Background: the rear of a servo motor needs a lid over its encoder, and the lid also carries the cable connector. Datum: the shield's outer face, z = 0, z rearward, y up. Sizes in mm.

- Shield: a rim 3 high locates the lid. Its outline has corners at (±24.75, 40.75), (±24.75, 27.9), (±40.75, 11.9), (±40.75, -24.75), (±27.9, -24.75) and (±11.9, -40.75).
- The motor's body, shield included, is 88.5 square. Its corners are cut back to 28.5 from the axis, with an inside radius of 6.5, so that the mounting bolts at (±35.4, ±35.4) can pass. The lid must leave them the same room.
- A flat gasket 1 thick lies round the rim, to be squeezed 20%.
- M4 low-head screws, heads 7 across, at (±40, 24) and (±24, -40). They must clamp metal to metal, for earthing.
- Encoder: 36 diameter, ends at z = 36.8. Leads loop round it out to radius 34.5.
- Connector: 26 square base on a face at y = 46.5, centred at z = 21.5; four M3 on a 21.2 square. Leads pass in a bush of 18 diameter, 9 long under a 21 × 1 flange.
- Dust must stay out, also through screw holes.
- 20,000 a year.

A thin shell with a raised pad and a domed end suits pressure die casting, here in A380. It draws along the shaft, and one slide forms the pad and the leads' hole.

The end wall is 2.5 mm thick. Its shoulder stops at z = 35, and only a 52 mm dome rises to 42.7 over the encoder, which leaves 3.4 mm above it. Scallops in the corners make room for the screw heads on a 3.4 mm lip.

The mouth stands nearly upright for the height of that lip and clears the shield's rim by 0.23 mm at its foot. The gasket lies in a bed milled 0.8 mm deep, which gives the 20% squeeze. The bed leaves a metal foot under each screw, so the screws clamp metal and the earth path stays sound.

The connector's M3 holes are drilled 7.6 mm deep, more than the wall there. Two ribs inside keep them blind, so dust has no way through.

CAD program (build123d, mm):

```python
"""Encoder cover; z = 0 is its feet, on the shield's outer face.

Constants ending in _Z, and BODY_L, are measured from the motor's mounting face, 113.5 in front of that.
"""

import math
from build123d import *

STOCK = 0.5
CORE_DRAFT = 3
FLANGE = 89.4
COVER_SCREW_OUT, COVER_SCREW_ACROSS = 40, 24  # the lower two
M4_CLEAR = 4.5
HOUSING = 88.5
HOUSING_END_Z = 109
RELIEF, RELIEF_R = 28.5, 6.5  # corner reliefs, from the axis: room for the mounting bolts
SHIELD_T = 4.5
SHIELD_END_Z = HOUSING_END_Z + SHIELD_T
GASKET_GAP = 0.8
GASKET_BED = [(30, 48, 0), (30, 28.7, 0), (48, 10.7, 0), (48, -30, 0), (28.7, -30, 0), (10.7, -48, 0)]  # leaves a foot under each screw
COVER_Z = SHIELD_END_Z
COVER_LIP, LIP_DRAFT = 3.4, 0.15
COVER_END_Z, BODY_L = 148.5, 156.2
RIDGE_X, RIDGE_R, RIDGE_ANGLE = 35.4, 1.5, 10  # between the two scallops; it leaves the relief's arc at this angle
SCALLOP_FRONT = [(35.6, 19.6, 7), (HOUSING / 2 - LIP_DRAFT, 17, 2)]  # room for a cover screw
COVER_REAR = [(25.3, 43.6, 4.5), (25.3, 28.6, 8), (31.8, 25.8, 2), (33.5, 18.6, 7), (40.5, 15.3, 2),
              (40.5, -18.3, 4), (27, -23.5, 8), (25, -31.8, 2), (18.3, -33.5, 7), (15.3, -40.5, 2)]  # the underside
ROOM_FRONT = [(25, 41, 6), (25, 28, 6), (41, 12, 5), (41, -25, 6), (28, -25, 6), (12, -41, 5)]
ROOM_REAR = [(22.6, 40.2, 5), (22.6, 27, 6), (38, 11.6, 5), (38, -17.3, 5), (25.5, -21.5, 6), (11.6, -38, 5)]
COVER_WALL = 2.5
DOME = 52
PAD, PAD_CORNER, PAD_Y, PAD_Z = 26, 2.4, 46.5, 135
PAD_SCREWS, PAD_HOLE, PAD_BLEND = 21.2, 19, 2.2
BUSH_OD = 18
BUSH_L = 10
BUSH_FLANGE = 21
BUSH_FLANGE_T = 1
BUSH_PLAY = 0.2
PAD_THREAD, PAD_DRILL = 6.8, 7.6
UP = (Align.CENTER, Align.CENTER, Align.MIN)
DOWN = (Align.CENTER, Align.CENTER, Align.MAX)


def slope(degrees):
    return math.tan(math.radians(degrees))


def polar(radius, degrees):
    return radius * math.cos(math.radians(degrees)), radius * math.sin(math.radians(degrees))


def outline(corners, plane=Plane.XY):
    """A sketch through corners (x, y) or (x, y, radius)."""
    points, ends = [Vector(*c[:2]) for c in corners], []
    for k, corner in enumerate(corners):
        here, radius = points[k], corner[2] if len(corner) == 3 else 0
        back, on = (points[k - 1] - here).normalized(), (points[(k + 1) % len(points)] - here).normalized()
        half = math.radians(back.get_angle(on)) / 2
        reach = radius / math.tan(half)
        crown = here + (back + on).normalized() * (radius / math.sin(half) - radius) if radius else None
        ends.append((here + back * reach, crown, here + on * reach))
    with BuildSketch(plane) as sketch:
        with BuildLine():
            for k, (start, crown, end) in enumerate(ends):
                Line(ends[k - 1][2], start)
                if crown is not None:
                    ThreePointArc(start, crown, end)
        make_face()
    return sketch.sketch


def section(*corners):
    """Half a section (radius, z), to be revolved about z."""
    return outline(corners, Plane.XZ)


def both_sides(half):
    """The corners of a symmetric outline, from those of its right half."""
    return half + [(-x, y, r) for x, y, r in reversed(half)]


def drilled(d, depth, mouth=0.0):
    """Section of a blind hole from z = 0 down, with the drill's point."""
    return section((0, 0), (d / 2 + mouth, 0), *([(d / 2, -mouth)] if mouth else []), (d / 2, -depth), (0, -depth - d / 2 * slope(20)))


def tapped_hole(d, pitch, thread, depth):
    with BuildPart() as hole:
        revolve(drilled(d - pitch, depth), Axis.Z)
        Cylinder(d / 2, thread, align=DOWN)
    return hole.part


def frame_quarter(less=0.0):
    """The body's square from top to side, with its relieved corner."""
    half, relief = HOUSING / 2 - less, RELIEF - less
    return [(relief, half, 2.5 - less), (relief, relief, RELIEF_R + less), (half, relief, 1.6 - less)]


def frame_corners(less=0.0, groove=()):
    quarter = [*frame_quarter(less), *groove]
    return both_sides(quarter + [(x, -y, r) for x, y, r in reversed(quarter)])


def cover_front_corners():
    """The lower quarter is the upper one turned a right angle."""
    top, (wall, floor, radius), _ = frame_quarter(LIP_DRAFT)
    turn = floor + radius - radius * slope(45 - RIDGE_ANGLE / 2)
    quarter = [top, (wall, turn, radius), (RIDGE_X, turn - (RIDGE_X - wall) * slope(RIDGE_ANGLE), RIDGE_R), *SCALLOP_FRONT]
    return both_sides(quarter + [(y, -x, r) for x, y, r in quarter])


def mouth_corners(less=0.0):
    """The cover's mouth; less moves its walls inward."""
    bevel = less * slope(22.5)
    moves = [(-less, -less, -less), (-less, -bevel, less), (-less, -bevel, -less), (-less, less, -less), (-bevel, less, less), (-bevel, less, -less)]
    return both_sides([(x + dx, y + dy, r + dr) for (x, y, r), (dx, dy, dr) in zip(ROOM_FRONT, moves)])


COVER_SCREWS = [(COVER_SCREW_OUT, COVER_SCREW_ACROSS), (-COVER_SCREW_OUT, COVER_SCREW_ACROSS), (-COVER_SCREW_ACROSS, -COVER_SCREW_OUT), (COVER_SCREW_ACROSS, -COVER_SCREW_OUT)]
PAD_PLANE = Plane((0, PAD_Y, PAD_Z - COVER_Z), x_dir=(-1, 0, 0), z_dir=(0, 1, 0))


def cover_skin():
    """The cover's outside, solid; z = 0 is its feet."""
    end, dome = COVER_END_Z - COVER_Z, BODY_L - COVER_Z
    with BuildPart() as skin:
        loft([outline(cover_front_corners(), Plane.XY.offset(COVER_LIP)), outline(both_sides(COVER_REAR), Plane.XY.offset(end))])
        loft([outline(frame_corners(), Plane.XY.offset(-STOCK)), outline(frame_corners(LIP_DRAFT), Plane.XY.offset(COVER_LIP))])
        revolve(section((0, end - 1), (DOME / 2 + 2, end - 1), (DOME / 2 + 2, end), (DOME / 2, end, 1), (DOME / 2 - 1, dome, 3), (0, dome)), Axis.Z)
        blend = [(PAD_BLEND * (1 - run), COVER_REAR[0][1] - PAD_Y - 0.1 + PAD_BLEND * (1 - rise)) for run, rise in (polar(1, a) for a in (0, 22, 45, 68, 90))]
        for spread, depth in [(-0.1, STOCK), *blend]:  # the pad flows into the top at its front and sides
            with BuildSketch(PAD_PLANE.offset(depth)):
                with Locations((0, -spread / 2)):
                    RectangleRounded(PAD + 2 * spread + 0.2, PAD + spread + 0.1 + (STOCK - depth) * 2 * slope(CORE_DRAFT), PAD_CORNER + spread / 2)
        loft(ruled=True)
    return skin.part


def cover_room():
    end, dome = COVER_END_Z - COVER_Z - COVER_WALL, BODY_L - COVER_Z - COVER_WALL
    with BuildPart() as room:
        mouth = [outline(mouth_corners(less), Plane.XY.offset(z)) for less, z in ((0, -STOCK), (LIP_DRAFT, COVER_LIP))]  # upright, for the shield's rim
        loft([*mouth, outline(both_sides(ROOM_REAR), Plane.XY.offset(end))], ruled=True)
        fillet(room.faces().sort_by(Axis.Z)[-1].edges(), 1)
        revolve(section((0, end), (DOME / 2 - COVER_WALL + 0.2, end), (DOME / 2 - COVER_WALL - 0.8, dome, 1.5), (0, dome)), Axis.Z)
        with BuildSketch(Plane.XY.offset(end)):  # ribs that keep the connector's threads blind
            with Locations(*[(side * PAD_SCREWS / 2, PAD_Y - PAD_DRILL + 1.7) for side in (-1, 1)]):
                RectangleRounded(6, 9, 2)
        extrude(amount=COVER_LIP + 1.5 - end, taper=1.3, mode=Mode.SUBTRACT)
    return room.part


def pad_core():
    """The leads' way through the pad, with a step for the bush's flange."""
    step, seat = BUSH_FLANGE_T + BUSH_PLAY, BUSH_FLANGE / 2 + BUSH_PLAY
    with BuildPart() as core:
        with Locations(PAD_PLANE.offset(-step)):
            Cone(seat, seat + 0.1, step + STOCK, align=UP)
            Cone(BUSH_OD / 2 + BUSH_PLAY / 2, PAD_HOLE / 2, BUSH_L, align=DOWN)
    return core.part


def cover_casting():
    with BuildPart() as casting:
        add(cover_skin())
        add(cover_room(), mode=Mode.SUBTRACT)
        add(pad_core(), mode=Mode.SUBTRACT)
    return casting.part


with BuildPart() as cover:
    add(cover_casting())
    Box(2 * FLANGE, 2 * FLANGE, 2, align=DOWN, mode=Mode.SUBTRACT)
    extrude(outline(both_sides(GASKET_BED)), GASKET_GAP, dir=(0, 0, 1), mode=Mode.SUBTRACT)
    with Locations(*COVER_SCREWS):
        Cylinder(M4_CLEAR / 2, COVER_LIP, align=UP, mode=Mode.SUBTRACT)
    with Locations(PAD_PLANE):
        Box(2 * PAD, 2 * PAD, 2, align=UP, mode=Mode.SUBTRACT)
        with GridLocations(PAD_SCREWS, PAD_SCREWS, 2, 2):
            add(tapped_hole(3, 0.5, PAD_THREAD, PAD_DRILL), mode=Mode.SUBTRACT)

result = cover.part
```
